This panel closes the rear of a mower's control box and carries the box on the frame's end wall. From the inner left floor corner, in mm: the opening is 766 wide and 188.5 high, and the frame's wall lies behind it up to a height of 148. Cables leave rearward over that wall in four 30 mm grommets, centred at 560, 650, 690 and 730 and 167 up, and must go in with their plugs on. Two batteries, centred at 111 and 333 and 171 high, are held by straps with tongues 18 wide and 4 thick, whose undersides are 174 up and which each pull up with 242 N. The batteries' gas needs at least 5.4 cm² of opening above them. 500 a year, outdoors.

All the openings crowd into the top 40 mm, because the frame's wall covers the rest. That wall also gives a broad face to weld to, so 2 mm DC01 sheet is enough. The laser cuts everything in one pass, and nothing is folded.

The four cable notches are open at the top and end in a half circle 4 mm above the frame's wall. Cables drop in from above with their plugs on, and the grommets slide down after them.

Each strap has a slot of 18.6 × 4.6 mm. Its upper edge is level with the top of the tongue, so the strap bears there at once, and the play lies below. Over the slot stand 10.5 mm of sheet. As a short beam that strip sees 242 × 18.6 / 8 = 563 N·mm, or about 15 MPa.

Five slots of 50 × 9 mm, placed beside and between the straps above the batteries, give 21.6 cm² for the gas. That is four times the need, which allows for a filter over them.

The model, in CadQuery:

```python
"""Box back. X runs across the machine and Y up from the ground, so the box's inner left floor corner is at (-400, 318); the face on the frame's wall is z = 0, and Z points into the box."""

import cadquery as cq

PLATE = 4  # thickness of the straps and their tongues
BOX_X = (-402, 368)
BOX_Z = (316, 506.5)
BOX_T = 2
BOX_FLOOR = BOX_Z[0] + BOX_T
BATTERY = (222, 106, 171)  # the 6-EVF-38 case
BATTERY_X = [BOX_X[0] + BOX_T + BATTERY[0] * k for k in (0.5, 1.5)]
BATTERY_TOP = BOX_FLOOR + BATTERY[2]
STRAP_TONGUE = 18
STRAP_PLAY = 0.6
STRAP_GAP = 3
STRAP_Z = BATTERY_TOP + STRAP_GAP
VENT = (50, 9)
VENT_Z = 498
VENT_X = [BATTERY_X[0] + k * BATTERY[0] / 4 for k in (-1, 1, 2, 3, 5)]
NOTCH, GROMMET_Z = 30, 485  # open at the top, so that leads drop in with their plugs on
GROMMET_X = (160, 250, 290, 330)


def notch():
    """A cable notch, about the middle of its round foot."""
    half, top = NOTCH / 2, BOX_Z[1] - GROMMET_Z
    return (
        cq.Workplane("XY")
        .moveTo(-half, top)
        .lineTo(-half, 0)
        .threePointArc((0, -half), (half, 0))
        .lineTo(half, top)
        .close()
        .extrude(BOX_T)
    )


cut = notch()
back = cq.Workplane("XY", origin=(BOX_X[0] + BOX_T, BOX_FLOOR, 0)).box(
    BOX_X[1] - BOX_X[0] - 2 * BOX_T, BOX_Z[1] - BOX_FLOOR, BOX_T, centered=False
)
for x in GROMMET_X:
    back = back.cut(cut.translate((x, GROMMET_Z, 0)))

slots = (
    cq.Workplane("XY")
    .pushPoints([(x, VENT_Z) for x in VENT_X])
    .slot2D(*VENT)
    .extrude(BOX_T)
)
tongues = (
    cq.Workplane("XY")
    .pushPoints([(x, STRAP_Z + (PLATE - STRAP_PLAY) / 2) for x in BATTERY_X])
    .rect(STRAP_TONGUE + STRAP_PLAY, PLATE + STRAP_PLAY)
    .extrude(BOX_T)
)

result = back.cut(slots).cut(tongues)
```
